A formed PC-ABS housing front has a hollow rim and no place for a thread, and at four points, 400 a year, it must be held to a 5 mm metal plate by an M4 × 12 screw from behind. Measured from the screw's axis, the rim's inner faces stand 11.2 mm inboard and 11.6 mm outboard at the plate's front, and close in to 7.7 and 10.2 mm at 26 mm in front of it; the inboard face is straight only from 11 mm on, and curves away nearer the plate. Each point has to bear a 100 N pull away from the plate, and the front comes off now and then for repairs.

The hollow tapers, so the piece is a wedge: 22.6 mm wide at the plate and 17.7 mm at 26 mm out, with 0.1 mm a side left for adhesive. Printed in PA12 it needs no tool, and the sloping faces cost nothing extra. It stays unpainted, because paint would be the weakest layer in the bond.

The taper opens toward the plate and so does not lock against the pull. The bond has to hold it. The outboard face bonds over 24 × 26 mm and the inboard one over 24 × 15 mm, about 980 mm² together, and 100 N over that is 0.1 MPa in shear.

Repeated screwing would wear a thread in nylon. A hole 11 mm deep takes a heat-set M4 insert 8 mm long, and the screw reaches 7 mm into it. The hole is 5.6 mm across, to suit the usual M4 insert. At 5 mm it would be 0.6 mm too tight, and the insert would start badly and push molten nylon out onto the face that sits on the plate. The wedge's wide end sits flat on the plate, so tightening the screw squeezes the block and not the thin skin.

The model, in FreeCAD:

```python
"""Front block. Bonded in the rim's hollow; a screw from behind the chassis holds the front by it. Its origin lies on the chassis, on that screw."""

import FreeCAD as App
import Part
from FreeCAD import Vector

GLUE = 0.1
RIM_Z = 52
FRONT_ROWS = [(-36, 149.7, -264.7, 237.5, 10, 26, 0), (32, 146.2, -261.2, 234, 10, 26, 3), (RIM_Z, 140, -230, 222, 30, 32, 3.5), (RIM_Z, 128, -219, 213.5, 26, 27, 4.5), (0, 121, -186, 211, 24, 25, 5), (0, 110, -175, 200, 20, 20, 0)]
FRONT_WALL = 2.6
CHASSIS_FRONT = -6
FRONT_BLOCK = (24, 26)
FRONT_SCREW_X = 134


def front_row(a, b, z):
    """The outside of the front at a height between two of its rows."""
    (z0, *start, _), (z1, *end, _) = FRONT_ROWS[a], FRONT_ROWS[b]
    return [p + (q - p) * (z - z0) / (z1 - z0) for p, q in zip(start, end)]


long, high = FRONT_BLOCK
outer = lambda z: front_row(0, 1, CHASSIS_FRONT + z)[0] - FRONT_WALL - GLUE - FRONT_SCREW_X
inner = lambda z: front_row(3, 4, CHASSIS_FRONT + z)[0] + FRONT_WALL + GLUE - FRONT_SCREW_X

corners = [(inner(0), 0), (outer(0), 0), (outer(high), high), (inner(high), high)]
points = [Vector(x, -long / 2, z) for x, z in corners]
wedge = Part.Face(Part.makePolygon(points + points[:1])).extrude(Vector(0, long, 0))
top_edges = [e for e in wedge.Edges if e.CenterOfMass.z > high - 0.01 and abs(e.CenterOfMass.y) < 0.01]
wedge = wedge.makeFillet(1, top_edges)
wedge = wedge.cut(Part.makeCylinder(5.6 / 2, 11 + 1, Vector(0, 0, -1)))  # for a heat-set M4 insert, 8 long

result = wedge
Part.show(result)
```
